- Connects the turning drive of a palletizer's wrist to the sleeve that holds the spindle, and encloses the coupling between them. Heights count from the sleeve's top face.
- Sleeve: 100 across, with a 52 mm bearing bore open at the top. The bearing ends 4 mm down. Four M6 × 90 screws pass through this part and the sleeve's 10 mm flange into a holder below, at ±21 and ±36 mm from the axis. The holder's threads are 19 deep.
- Reducer: its face sits at 70. Spigot 60 across and 3 long, flange 88 across, four M5 screws on a 75 circle, reaching 12 mm in.
- Coupling: 55 across, from 5 to 65. The set screw of its lower hub, at 15.5, must be reachable.
- A locknut 38 across stands up to 3 mm above the sleeve.
- Torque 60 N m at most. This part rides on the moving beam, so mass counts.
- 20 a year.

Both ends must share one axis, which calls for turning. Aluminium 6061 keeps the wrist light, and 60 N m puts only 60 / 0.0417 / 4 = 360 N on each M6 screw.

The body is 100 across, like the sleeve, and 70 high. Below, a 3.8 mm spigot centres it in the bearing bore and stops 0.2 mm short of the bearing. Above, a 60 mm register, 4 deep, takes the reducer's spigot.

Inside, a 58 mm bore leaves 1.5 mm around the coupling, down to a 3 mm floor. A 46 mm opening there clears the locknut. A 7 mm side hole at 15.5 lets a key reach the set screw.

The M6 heads are sunk 6.5 mm because they lie partly under the reducer's flange. From there the 90 mm screws reach 16.5 mm into the holder. The M5 threads are 14 deep.

CAD program (CadQuery, mm):

```python
"""Lantern."""

import cadquery as cq

PITCH = {4: 0.7, 5: 0.8, 6: 1, 8: 1.25, 10: 1.5, 12: 1.75, 16: 2, 20: 2.5}
CLEAR = {4: 4.5, 5: 5.5, 6: 6.6, 8: 9, 10: 11, 12: 13.5, 16: 17.5, 20: 22}
SINK = {5: (10, 5.5), 6: (11, 6.5), 8: (15, 9), 10: (18, 17)}  # counterbores: across, deep
c_gear_spigot = 60
c_gear_circle = 75
c_gear_screw = 5
b7205 = (25, 38.5, 39, 52, 15, 1)
sleeve_l = 120
sleeve_flange_d = 100
sleeve_screws = [(s * 21, t * 36) for s in (-1, 1) for t in (-1, 1)]
bearing_high = 101
lantern_h = 70
lantern_bore = 46
lantern_spigot = 3.8
lantern_floor = 3
coupling_d = 55
coupling_hub = 21
tool_face = -138
thread_l = 9
tool_recess_d = 8
nut_seats = (tool_face + tool_recess_d, bearing_high + b7205[4])


def tapped(points, d, depth):
    """Blind threads, with the tap drill's hole running on."""
    pitch = PITCH[d]
    return points.cboreHole(round(d - pitch + 0.001, 1), d, depth, depth + 2 * pitch)


def turned(*profile):
    """Revolves a list of (diameter, z) about Z."""
    return cq.Workplane("XZ").polyline([(d / 2, z) for d, z in profile]).close().revolve(360, (0, 0, 0), (0, 1, 0))


def make_lantern():
    pilot = b7205[3] - 0.04
    body = turned(
        (lantern_bore, -lantern_spigot),
        (pilot - 1, -lantern_spigot),
        (pilot, 0.5 - lantern_spigot),
        (pilot, 0),
        (sleeve_flange_d, 0),
        (sleeve_flange_d, lantern_h),
        (c_gear_spigot + 1, lantern_h),
        (c_gear_spigot, lantern_h - 0.5),
        (c_gear_spigot, lantern_h - 4),
        (coupling_d + 3, lantern_h - 4),
        (coupling_d + 3, lantern_floor),
        (lantern_bore, lantern_floor),
    )

    # for the key to the lower hub's set screw
    key_z = nut_seats[1] + thread_l - sleeve_l + coupling_hub / 2
    body = body.cut(cq.Workplane("YZ", origin=(0, 0, key_z)).circle(7 / 2).extrude(sleeve_flange_d))

    top = body.faces(">Z").workplane(origin=(0, 0, lantern_h))
    body = top.pushPoints(sleeve_screws).cboreHole(CLEAR[6], *SINK[6])

    top = body.faces(">Z").workplane(origin=(0, 0, lantern_h))
    return tapped(top.polarArray(c_gear_circle / 2, 0, 360, 4), c_gear_screw, 14)


result = make_lantern()
```
